Six coils are wound directly on the teeth of a motor's laminated stator. This part keeps the wire off the iron at the front end and in the front half of the slots. Heights count from the stack's end face.

- The stack is 28 mm long, give or take 0.25 mm, with a 20.8 mm bore. A similar part enters from the rear.
- The six teeth are 4.4 mm wide. The backs of their shoes are 11.1 mm from the axis, and the slots end at 17.8 mm radius. The slot openings are 2 mm and must stay open to the winding needle.
- The coils, of 0.5 mm wire, rise to 6.4 mm. They must not slip inward to the rotor or outward.
- At this end, the first wires of three neighbouring coils enter from outside, 3.3 mm beside the tooth's centreline. Wires between coils run round the outside.
- The can is 39.6 mm inside.
- Coils run near 100 °C.

We need 50,000 a year.

Slot liners, coil flanges and wire guides in one piece mean a moulding. Unfilled PA6 is chosen because it must run 13.7 mm down liners only 0.65 mm thick. Beside coils at 100 °C it needs a heat-stabilised grade.

The liners stop 0.3 mm short of the stack's middle, so the two insulators do not meet before their plates seat, even on a short stack. They taper by 0.6° and enter with 0.03 mm of play.

Over each tooth a hollow half round of 3 mm radius bends the wire gently. Inner flanges and an outer ring wall, both 6.5 mm high, hold the coil on either side. The flanges are 9.4 mm wide, which leaves about 2.5 mm between neighbours for the needle.

Three first wires pass the ring wall through notches 1.8 mm wide. There are six notches, so the part fits in any of its six positions. The wall's outside, 18.25 mm from the axis, leaves 1.5 mm to the can for the crossing wires.

The model, in build123d:

```python
"""Front insulator. The stack's end face is z = 0, and the liners run down from it.

The rear insulator shares this code: with terminals set, its plate is cut back for the press that pushes the stack
into the can, and it gets holes for terminal pins and pegs for the motor's circuit board. The front one has none of these.
"""

from math import cos, radians, sin, tan
from build123d import *

LEAD_IN = 0.3
PIN_PRESS = 0.01  # on the plain wire; a rolled knurl bites into the nylon and holds each pin
TEETH = 6
TOOTH_PITCH = 360 / TEETH
TOOTH_ANGLES = [TOOTH_PITCH * (k + 0.5) for k in range(TEETH)]
SHEETS = 56  # each stack is gauged, and a sheet more or less brings it within 0.25 of its length
SHEET_T = 0.5
STACK_L = SHEETS * SHEET_T
STACK_Z = 12
STATOR_BORE = 20.8
TOOTH_W = 4.4
SHOE_U = 11.1  # back of the pole shoe
YOKE_R = 17.8  # bottom of the slots
SLOT_OPENING = 2
SLOT_CORNER_R = 0.3
KEY_ANGLES = TOOTH_ANGLES[::2]
DRAFT = 0.6  # liners and notches
WALL_DRAFT = 1
ROOT_R = 0.25  # at the foot of the ring wall
LINER_T = 0.65
LINER_PLAY = 0.03  # at the root: a push fit, the liners being open and springy
LINER_L = STACK_L / 2 - 0.3
PLATE_D = 39
PLATE_BORE = 21.2
PAD_R = 18.6  # at each key the rear plate is cut back, and bares the yoke for the press: 40 mm2 in all, for 5.5 kN
PAD_W = 10
PAD_ANGLES = [angle - 7 for angle in KEY_ANGLES]  # clear of the wire's way to its pin
WALL_T = 0.9
WALL_H = 6.5
WALL_R = 17.35  # inside of the ring wall
FLANGE_U = 11.15
FLANGE_W = 9.4
SADDLE_R = 3  # round end of a tooth
SADDLE_Z = 0.3  # its centre
NOTCH_W = 1.8  # way in for the wire
POST_D = 2.5
PIN_D = 0.8  # terminal pins, the section of 20 AWG
TERMINAL_R = 18.2
TERMINAL_GRIP = 3
PEG_R = WALL_R + WALL_T / 2
PEGS = {90: 1.6, 210: 1.2, 330: 1.2}  # angle: diameter; the thick one clocks the board
PEG_HEAD = (1.8, 0.5)  # staked hot over the board: across and high, in peg diameters
WIRE_PITCH = 0.515
COIL_U = SHOE_U + LINER_PLAY + LINER_T + LINER_L * tan(radians(DRAFT)) + WIRE_PITCH / 2  # innermost turn of the first layer
COIL_V = COIL_U - SHOE_U + TOOTH_W / 2
BOARD_T = 1.6
BOARD_Z = 51
BREAK = 0.2  # chamfer of a peg's staked head
STACK_END_Z = STACK_Z + STACK_L
UP = (Align.CENTER, Align.CENTER, Align.MIN)


def polar(radius, angle):
    return radius * cos(radians(angle)), radius * sin(radians(angle))


def outline(corners, plane=Plane.XY):
    """A face through corners (x, y), or (x, y, radius) where they are rounded."""
    with BuildSketch(plane) as sketch:
        Polygon(*[corner[:2] for corner in corners], align=None)
        for corner in corners:
            if len(corner) == 3:
                fillet(sketch.vertices().sort_by_distance(corner[:2])[0], corner[2])
    if sketch.sketch_local.face().normal_at().Z < 0:
        return outline(corners[::-1], plane)
    return sketch.sketch


def drafted_down(sketch, top, depth):
    """The sketch set at the height top and drawn down, narrowing by the mould's draft."""
    with BuildPart() as part:
        extrude(sketch.moved(Pos(Z=top)), depth, dir=(0, 0, -1))
        draft(part.faces() - part.faces().filter_by(Plane.XY), Plane((0, 0, top), z_dir=(0, 0, -1)), DRAFT)
    return part.part


def slot_corners(inset=0, opening=SLOT_OPENING):
    """A slot on the x axis, its walls moved in by inset. Its opening runs into the bore; without one, the shoes' backs meet."""
    half, quarter = radians(TOOTH_PITCH / 2), radians(TOOTH_PITCH / 4)
    shoe, side, yoke = SHOE_U + inset, TOOTH_W / 2 + inset, YOKE_R - inset

    def beside_tooth(u, v):
        return u * cos(half) + v * sin(half), v * cos(half) - u * sin(half)

    lip = (shoe - opening / 2 * sin(half)) / cos(half)
    lower = [(STATOR_BORE / 2 - 1, -opening / 2), (lip, -opening / 2)] if opening else []
    lower += [(*beside_tooth(shoe, side), SLOT_CORNER_R), (*beside_tooth((yoke - side * sin(quarter)) / cos(quarter), side), SLOT_CORNER_R)]
    upper = [(x, -y, *radius) for x, y, *radius in reversed(lower)]
    return lower + [(yoke / cos(quarter), 0, yoke)] + upper + ([] if opening else [(lip, 0)])


def liner_outside():
    """What one slot's liner fills, from the end of the stack down."""
    return drafted_down(outline(slot_corners(LINER_PLAY, 0)), 0, LINER_L)


def liner_room():
    """The room for the wire inside it, from above the walls down through the liner."""
    lean = tan(radians(DRAFT))
    top = outline(slot_corners(LINER_PLAY + LINER_T - WALL_H * lean, SLOT_OPENING + 2 * (WALL_H + LINER_L) * lean))
    return drafted_down(top, WALL_H, WALL_H + LINER_L)


def saddles(radius, length):
    """A half round on the end of each tooth."""
    with BuildPart() as part:
        with Locations((0, 0, SADDLE_Z)), PolarLocations((FLANGE_U + WALL_R) / 2, TEETH, TOOTH_ANGLES[0]):
            Cylinder(radius, length, rotation=(0, 90, 0))
        split(bisect_by=Plane.XY)
    return part.part


def saddle_hollows():
    """They are cored out from the stack's side."""
    return saddles(SADDLE_R - WALL_T, WALL_R - FLANGE_U - 3 * WALL_T)


def peg(diameter, staked):
    """It stands in the board. As moulded it has a pointed stud, of which the head is formed."""
    across, high = (diameter * share for share in PEG_HEAD)
    with BuildPart() as part:
        Cylinder(diameter / 2, BOARD_T, align=UP)
        with Locations((0, 0, BOARD_T)):
            if staked:
                Cylinder(across / 2, high, align=UP)
            else:
                Cylinder(diameter / 2, high * (across / diameter) ** 2, align=UP)
        chamfer(part.edges().group_by(Axis.Z)[-1], BREAK if staked else LEAD_IN)
    return part.part


terminals = False
staked = False

lean = (WALL_H - WALL_T) * tan(radians(WALL_DRAFT))
wall = [(WALL_R + WALL_T, WALL_T, ROOT_R), (WALL_R + WALL_T - lean, WALL_H), (WALL_R + lean, WALL_H), (WALL_R, WALL_T, ROOT_R)]
section = outline([(PLATE_BORE / 2, 0), (PLATE_D / 2, 0), (PLATE_D / 2, WALL_T), *wall, (PLATE_BORE / 2, WALL_T)], Plane.XZ)
liner, room = liner_outside(), liner_room()
ends, hollows = saddles(SADDLE_R, WALL_R - FLANGE_U + WALL_T / 2), saddle_hollows()
notch = drafted_down(Pos(WALL_R, COIL_V) * Rectangle(4 * WALL_T, NOTCH_W), WALL_H, WALL_H - WALL_T)
with BuildPart() as part:
    revolve(section, Axis.Z)
    with PolarLocations(0, TEETH, TOOTH_ANGLES[0]):
        add(notch, mode=Mode.SUBTRACT)
    with BuildSketch(Plane.XY.offset(WALL_T)):
        with PolarLocations(FLANGE_U, TEETH, TOOTH_ANGLES[0]):
            Rectangle(WALL_T, FLANGE_W)
    extrude(amount=WALL_H - WALL_T, taper=WALL_DRAFT)
    add(ends)
    add(hollows, mode=Mode.SUBTRACT)
    if terminals:
        with BuildSketch():
            with PolarLocations(PLATE_D / 2, len(PAD_ANGLES), PAD_ANGLES[0]):
                Rectangle(PAD_W, PAD_W)
            Circle(PAD_R, mode=Mode.SUBTRACT)
        extrude(amount=WALL_T, mode=Mode.SUBTRACT)
        with BuildSketch(Plane.XY.offset(WALL_T)):
            with PolarLocations(TERMINAL_R, TEETH):
                Circle(POST_D / 2)
        extrude(amount=WALL_H - WALL_T, taper=WALL_DRAFT)
        with Locations((0, 0, WALL_H)), PolarLocations(TERMINAL_R, TEETH):
            Hole((PIN_D - PIN_PRESS) / 2, TERMINAL_GRIP)
        with BuildSketch(Plane.XY.offset(WALL_T)):
            with Locations(*[polar(PEG_R, angle) for angle in PEGS]):
                Circle(POST_D / 2)
        extrude(amount=BOARD_Z - STACK_END_Z - WALL_T, taper=WALL_DRAFT)
        for angle, diameter in PEGS.items():
            with Locations((*polar(PEG_R, angle), BOARD_Z - STACK_END_Z)):
                add(peg(diameter, staked))
    with PolarLocations(0, TEETH):
        add(liner)
        add(room, mode=Mode.SUBTRACT)

result = part.part
```
